- Gives a steel set screw a lasting thread in the plastic hub of a disc that is locked to a shaft some 12,500 times.
- Distances run from the shaft's axis, along the screw's axis.
- Screw: M6 × 1, 8 mm long. Locked, its tip is at 12.3 mm. It must then lie wholly inside the hub.
- Hub: injection moulded PA6-GF30, its outer wall at 21.2 mm. The mould's core has a flat 8 mm wide at 13.1 mm; facing it, a plain 7.5 mm side pin forms a round mouth in the wall.
- Hollows in the hub begin 6.5 mm to each side of the screw's axis.
- Loads: 2500 N outward, away from the shaft, and 3 N m about the screw's axis.
- No resin may reach the thread.
- Room air, 10 to 40 °C; the thread runs dry.
- Needed: 10,000 a year.

The thrust always points outward, so the widest part belongs at the inner end. An 11 mm flange, 1.5 mm thick, sits behind the hub's wall and cannot pull through the 7.5 mm mouth. It stays clear of the hollows at 6.5 mm to each side. That shape cannot be pushed in from outside, so the hub is moulded round it.

Next to the flange, a 7.8 mm groove fills with resin. A knurled band, 8.5 mm across and 3 mm long, takes the torque: 3 N m / 4.25 mm is about 700 N over 80 mm², or 9 MPa. The outer 1.5 mm is a plain collar, as wide as the side pin. Both ends are flat, so the pin and the core's flat seal the thread.

At 7.5 mm long, the insert engages 7.2 mm of the locked screw, 1.2 diameters.

Brass C360 cuts cleanly and suits a dry steel screw. Every feature is round about one axis, so it is turned, knurled, tapped and parted from bar in one chucking.

CAD program (build123d, mm):

```python
"""Insert. Its flange bears the screw's thrust from behind the hub's wall; its knurl keeps it from turning. The outer face is z = 0."""

from build123d import *

THREAD_D = 6  # M6 x 1, ISO 965 6H
MOUTH_D = 7.5
INSERT_D = 8.5  # over its diamond knurl
INSERT_L = 7.5
COLLAR_L = 1.5  # the plain outer end, as wide as the mouth
GROOVE_D = 7.8
GROOVE_W = 1.5
FLANGE_D = 11  # at the inner end
FLANGE_T = 1.5

knurl_l = INSERT_L - FLANGE_T - GROOVE_W - COLLAR_L
with BuildPart() as insert:
    with BuildSketch(Plane.XY.offset(-INSERT_L)):
        Circle(FLANGE_D / 2)
    extrude(amount=FLANGE_T)
    for diameter, length in (GROOVE_D, GROOVE_W), (INSERT_D, knurl_l), (MOUTH_D, COLLAR_L):
        with BuildSketch(insert.faces().sort_by(Axis.Z)[-1]):
            Circle(diameter / 2)
        extrude(amount=length)
    Hole(THREAD_D / 2)

result = insert.part
```
